Steering cylinders leave us dry, and may lie for months in sun and salty air before hoses are fitted. The open hose connections need a closure that keeps dirt out, pulls off by hand and can't get lost. Two per cylinder, so 6,000 a year.

Measure from the connection's open end. Three barbs, 7.5 mm in diameter, take up the first 9 mm. An 8.3 mm collar begins at 13.5 mm, and has a groove 7 mm in diameter between 15 and 16.5 mm.

A loose hose clip travels with each closure. It is a steel band, 12.3 mm inside and 4 mm wide, and should hang on the closure until the installer needs it; it has to slip on over the closed end. A film of mineral oil will be on everything.

Sun, ozone and an oil film together point to chloroprene rubber. Cap, tether and ring are one transfer moulding, so there is nothing to join and nothing to lose. The mould parts along the tether, and a side core forms the bore.

The cap is a sleeve with a 1 mm wall and a closed end. Its 7.2 mm bore is 0.3 mm under the barbs, enough to grip and still pull off by hand. A 12 mm rim at the closed end gives the fingers a hold and still passes through the 12.3 mm clip.

The ring is 1.2 mm thick in the 1.5 mm groove. Its 7.2 mm hole is smaller than the 8.3 mm collar, so it has to be stretched on and stays there.

The tether is a strap 4.5 mm wide and 1.2 mm thick. It bows out to 14 mm from the axis, which gives it the slack to let the cap come off the barbs while the ring stays put. The clip hangs on this strap.

CAD program (FreeCAD, mm):

```python
"""Dust cap. z runs outward along the connection, whose open end is at z = 46.5."""

import FreeCAD as App
import Part
from FreeCAD import Vector

TUBE_END = 46.5
GROOVE_L = 1.5
BARB_D = 7.5
LOCK_Z = 30
DUST_D, DUST_START, DUST_RIM_D, DUST_RIM_L = 9.2, 37, 12, 1.5
DUST_GRIP = 0.3  # on the barbs
TETHER_W, TETHER_T, TETHER_R, TETHER_RING_D = 4.5, 1.2, 5, 13
TETHER_REACH = 14  # slack enough to draw the cap off the barbs
DUST_BORE, TETHER_Z = BARB_D - DUST_GRIP, LOCK_Z + (GROOVE_L - TETHER_T) / 2


def rounded_box(reach, z0, z1, radius):
    box = Part.makeBox(reach, TETHER_W, z1 - z0, Vector(0, -TETHER_W / 2, z0))
    edges = [e for e in box.Edges if e.BoundBox.XMin > reach - 0.01 and e.BoundBox.ZLength < 0.01]
    return box.makeFillet(radius, edges)


top = TUBE_END + DUST_RIM_L
inside = rounded_box(TETHER_REACH - TETHER_T, TETHER_Z + TETHER_T, top - TETHER_T, TETHER_R - TETHER_T)
cap = rounded_box(TETHER_REACH, TETHER_Z, top, TETHER_R).cut(inside)
for d, z0, z1 in ((TETHER_RING_D, TETHER_Z, TETHER_Z + TETHER_T), (DUST_D, DUST_START, top), (DUST_RIM_D, TUBE_END, top)):
    cap = cap.fuse(Part.makeCylinder(d / 2, z1 - z0, Vector(0, 0, z0)))

result = cap.cut(Part.makeCylinder(DUST_BORE / 2, TUBE_END)).removeSplitter()
Part.show(result)
```
